- Joins the tube of a robot's upper arm to the cast housing at either end; the same part serves both.
- Datum: tube axis and the housing's joint face.
- Tube: aluminium, 110 mm outside, bored true to 103 mm over its last 31 mm. It may be cross-drilled.
- Housing: flat collar of 130 mm with a centring bore of 96 mm, free to 4 mm below the face. It can be tapped.
- Inside that bore, screw heads reach 44 mm from the axis, level with the face; cables pass through the middle.
- Peak bending: 700 N m. The joint must not turn or work loose.
- The tube comes off for harness repair.
- Needed: 400 a year.

The tube wall is too thin for screws, so the ring gives it a flange: bonded to the tube for good, screwed to the housing for service. It is turned from 6061-T6 hollow bar.

A spigot of 102.85 mm enters the tube by 30 mm and leaves a thin film for the adhesive. At 700 N m the bond sees 700,000/(π×51.5²×30) = 2.8 MPa. Two 4 mm pins through tube and spigot secure it.

The collar is 130 mm across and 7 mm thick, with twelve M5 screws on a 120 mm circle. On that circle the heads clear the tube by 0.75 mm. Each screw carries at most 2×700,000/(12×60) = 1.9 kN. A 3 mm pilot centres the ring in the housing and a 4 mm dowel clocks it. The 90 mm bore passes the neighbouring screw heads with 1 mm to spare.

The part in CadQuery (millimetres):

```python
"""Upper ring."""

import cadquery as cq

CLEARANCE = {5: 5.5}
WIDE_FIT = 0.1  # play of a pilot in its bore, from 50 across and up
BOND = 0.15  # play of a bonded spigot
PILOT = 3  # depth of a centring
LINK_DOWEL, LINK_DOWEL_DEPTH = (4, 12), 7  # it clocks the pieces of one link
UPPER_TUBE, UPPER_WALL, UPPER_COLLAR, UPPER_PILOT, RING_T, SPIGOT = 110, 4, 130, 96, 7, 30
UPPER_RING_DOWEL = ((60, 0),)
TUBE_SKIM = 0.5  # the tubes' ends are bored true for their spigots
TUBE_PIN, TUBE_PIN_AT = (4, 8), 15

tube = UPPER_TUBE
wall = UPPER_WALL
collar = UPPER_COLLAR
pilot = UPPER_PILOT
inside = UPPER_PILOT - 6
dowel = UPPER_RING_DOWEL

pilot_r = (pilot - WIDE_FIT) / 2
spigot_r = (tube - BOND) / 2 - wall + TUBE_SKIM
top = RING_T + SPIGOT

# profile of (radius, height), with its chamfers
ring = (
    cq.Workplane("XZ")
    .polyline([
        (inside / 2, -PILOT),
        (pilot_r - 0.5, -PILOT),
        (pilot_r, -PILOT + 0.5),
        (pilot_r, 0),
        (collar / 2, 0),
        (collar / 2, RING_T - 0.5),
        (collar / 2 - 0.5, RING_T),
        (spigot_r, RING_T),
        (spigot_r, top - 1),
        (spigot_r - 1, top),
        (inside / 2 + 0.5, top),
        (inside / 2, top - 0.5),
    ])
    .close()
    .revolve(360, (0, 0, 0), (0, 1, 0))
)

# clearance holes for the screws
ring = ring.cut(
    cq.Workplane("XY")
    .polarArray(60, 15, 360, 12)
    .circle(CLEARANCE[5] / 2)
    .extrude(RING_T)
)

# dowel hole
ring = ring.cut(
    cq.Workplane("XY")
    .pushPoints(dowel)
    .circle(LINK_DOWEL[0] / 2)
    .extrude(LINK_DOWEL_DEPTH, both=True)
)

# cross hole for the tube's pins
ring = ring.cut(
    cq.Workplane("YZ", origin=(0, 0, RING_T + TUBE_PIN_AT))
    .circle(TUBE_PIN[0] / 2)
    .extrude(tube / 2, both=True)
)

result = ring
```
